- Function: hold the top nut of a telescopic lift screw at its height above the plate that it carries.
- Datum: the screw's axis, and the plate's upper face.
- Plate: 10 thick, with a Ø74 hole and four clearance holes for M5 on Ø84, at 0, 90, 180 and 270°.
- Nut: its Ø94 flange lies 54 above the plate, with four M5 threads, 12 deep, on the same circle. Screws come from under the plate.
- Inside: the next nut, Ø72, enters when the lift is down.
- Outside: a square tube, 119 across inside.
- Load: the plate hangs from the nut with up to 2,750 N. Each screw is tightened to about 6.5 kN.
- 100 a year, enclosed and greasy.

The plate hangs from the nut by the four screws, so this part works in compression: it keeps the distance while the screws are tight. A plain ring does that. It is turned from 6061 tube, 54 high, with an outside of 94 to match the nut's flange.

The bore of 74 lets the Ø72 nut in with 1 mm all round. That leaves a 10 mm wall, and the four Ø5.5 holes on Ø84 run down its middle with 2.25 mm on each side.

Four screws at 6.5 kN press on about 2,540 mm², which is 10 MPa. Aluminium is ample, and it saves weight on a part that rides with the lift. Four separate spacers would be lighter still, but could lean and would have to match in length. On one ring both faces are turned parallel. The edges have 0.5 chamfers, and the part needs no coating inside the column.

The part in CadQuery (millimetres):

```python
"""Third nut riser."""

import cadquery as cq

DECK_TOP = 175
FOOT_T = 20
FOOT_TOP = DECK_TOP + FOOT_T
STAGE_PLATE_T, STAGE_PLATE_Z = 10, (226, 244, 262)  # retracted
SECTION_LOW = (FOOT_TOP, *(z + STAGE_PLATE_T for z in STAGE_PLATE_Z))
NUT_D = (50, 72, 94)
NUT_CIRCLE = (38, 62, 84)
NUT_H = 45
NUT_Z = [SECTION_LOW[1] + k * NUT_H for k in range(3)]  # retracted
CLEAR = {2: 2.4, 3: 3.4, 4: 4.5, 5: 5.5, 6: 6.6, 8: 9, 10: 11, 12: 13.5, 16: 17.5, 20: 22}

STAGE_HOLE = (24, NUT_D[0] + 2, NUT_D[1] + 2)
RISER_H = [NUT_Z[k] - SECTION_LOW[k + 1] for k in range(3)]


def make_nut_riser(k):
    return (
        cq.Workplane("XY")
        .circle(NUT_D[k] / 2)
        .circle(STAGE_HOLE[k] / 2)
        .extrude(RISER_H[k])
        .edges("%CIRCLE")
        .chamfer(0.5)
        .faces(">Z")
        .workplane(origin=(0, 0, RISER_H[k]))
        .polarArray(NUT_CIRCLE[k] / 2, 0, 360, 4)
        .hole(CLEAR[5])
    )


result = make_nut_riser(2)
```
